This shaft carries a steering wheel and is turned either by hand or by a motor around it. Along its axis, from the centre of the universal joint below: the joint's yoke has a 20 mm bore from 22 to 50 mm with a 6 mm cross hole at 38 mm; a gearmotor's hollow shaft, 20 mm with a 6 mm keyway, spans 110 to 170 mm; an encoder hub of 20 mm bore spans 180 to 208 mm; a 20 mm bearing is centred at 268 mm. The wheel's hub, 18 mm with a 6 mm keyway, spans 420 to 452 mm under a 6 mm washer and an M12 nut, and a cap closes it off at 476 mm. Users pull 500 N sideways at 476 mm and twist with 55 Nm. 400 a year.

The sideways pull acts 208 mm beyond the bearing: 104 Nm, or 133 MPa in a 20 mm shaft. C45 carries that with the twist added, so the shank keeps one diameter, ground to 19.96 mm, and everything below the wheel slides over it.

At 420 mm it steps down to 18 mm, and the wheel's hub rests on that shoulder. The seat ends 1 mm short of the hub's top, so the nut clamps the hub and not the shaft. A relief leads to the M12 thread, which stops at 474 mm, under the cap.

Two milled keyways take 6 mm keys, 40 mm long for the motor and 22 mm for the wheel. At the wheel 55 Nm makes 6.1 kN, about 153 MPa on the key's 16 mm straight flank in the hub. A 6 mm cross hole pins the yoke.

The part in FreeCAD (millimetres):

```python
"""Column. Keyed to the gearmotor and the hand wheel; M12 at the top."""

import FreeCAD as App
import Part
from FreeCAD import Vector

SHAFT_D = 20
SHAFT_R = SHAFT_D / 2 - 0.02
YOKE_SEAT = 22
YOKE_PIN = 38
WHEEL_SEAT = 420
COLUMN_END = 474
HUB_D = 18
MOTOR_KEY, WHEEL_KEY = (118, 40), (425, 22)  # DIN 6885 keys 6 x 6: where each begins, and its length


def oblong(u0, u1, v0, v1, y):
    """A face across y, from u0 to u1 in x and v0 to v1 in z, with fully round ends."""
    radius = (u1 - u0) / 2
    middle = (u0 + u1) / 2
    low, high = v0 + radius, v1 - radius
    return Part.Face(Part.Wire([
        Part.Arc(Vector(u0, y, low), Vector(middle, y, v0), Vector(u1, y, low)).toShape(),
        Part.LineSegment(Vector(u1, y, low), Vector(u1, y, high)).toShape(),
        Part.Arc(Vector(u1, y, high), Vector(middle, y, v1), Vector(u0, y, high)).toShape(),
        Part.LineSegment(Vector(u0, y, high), Vector(u0, y, low)).toShape(),
    ]))


def turned(*profile):
    """Revolves an (r, z) profile about z."""
    points = [Vector(r, 0, z) for r, z in profile]
    face = Part.Face(Part.makePolygon(points + points[:1]))
    return face.revolve(Vector(0, 0, 0), Vector(0, 0, 1), 360)


HUB_TOP = WHEEL_SEAT + 32
COLUMN_SHAPE = [(SHAFT_R - 1, YOKE_SEAT), (SHAFT_R, YOKE_SEAT + 1), (SHAFT_R, WHEEL_SEAT), (HUB_D / 2 - 0.02, WHEEL_SEAT), (HUB_D / 2 - 0.02, HUB_TOP - 1.5), (HUB_D / 2 - 0.52, HUB_TOP - 1),
                (4.7, HUB_TOP - 1), (4.7, HUB_TOP + 2), (6, HUB_TOP + 2), (6, COLUMN_END - 1.2), (4.8, COLUMN_END)]
KEYWAYS = [(*MOTOR_KEY, SHAFT_D / 2 - 3.5), (*WHEEL_KEY, HUB_D / 2 - 3.5)]  # from, length, height of the floor

part = turned((0, YOKE_SEAT), *COLUMN_SHAPE, (0, COLUMN_END))
part = part.cut(Part.makeCylinder(6 / 2, 40, Vector(0, 20, YOKE_PIN), Vector(0, -1, 0)))
for start, length, floor in KEYWAYS:
    part = part.cut(oblong(-3, 3, start, start + length, -floor).extrude(Vector(0, -6, 0)))

result = part
Part.show(result)
```
